The cast-iron base of a robot is open underneath, for fitting screws and wiring from below. The opening must be closed before the robot is bolted to its pedestal.

- Opening: 356 mm across.
- Seat: a flat ring round it, out to a recess wall 396 mm across. It lies 10 mm above the pedestal's face, and the iron behind it is 14 mm thick.
- A flat rubber gasket, 1 mm thick, lies on the seat and should be squeezed to about 0.8 mm all round.
- Nothing may touch the pedestal, fasteners included.
- No load but its own weight and a fitter's hand.
- Sealing to IP54; damp may stand on the pedestal.
- It comes off for service only.
- 400 a year.

With 10 mm of height and no load, this is a flat disc. The question is how thin it can be and still press the gasket evenly.

I take 2 mm DC01 sheet and many small screws: thirty M5 on a 376 mm circle, 39 mm apart. Fewer screws would let such thin sheet bow between them and leave the gasket loose. Whether the squeeze is even is still to be tested.

The disc is 394 mm across, so it drops into the recess with 1 mm all round. The holes are 6 mm, which lets thirty screws find their threads, and they keep 6 mm of metal to the edge.

Gasket, sheet and low round heads add up to 0.8 + 2 + 2.8 = 5.6 mm. That leaves over 4 mm above the pedestal.

Laser cutting makes outline and holes in one go, without a tool. Zinc plating guards the steel against standing damp.

The model, in OpenSCAD:

```openscad
// Bottom cover. z = 0 is the face that presses the gasket, 9.2 mm above the pedestal's face, and z points down to the pedestal.

$fn = 96;

BOTTOM_COVER_R = 197;
BOTTOM_SCREW_R = 188;
BOTTOM_SCREW_COUNT = 30;
BOTTOM_SCREW_HOLE_D = 6;
SHEET = 2;

module ring(radius, count) {
    for (k = [0 : count - 1])
        rotate(360 * k / count)
            translate([radius, 0])
                children();
}

linear_extrude(SHEET)
    difference() {
        circle(BOTTOM_COVER_R, $fn = 360);
        ring(BOTTOM_SCREW_R, BOTTOM_SCREW_COUNT)
            circle(d = BOTTOM_SCREW_HOLE_D);
    }
```
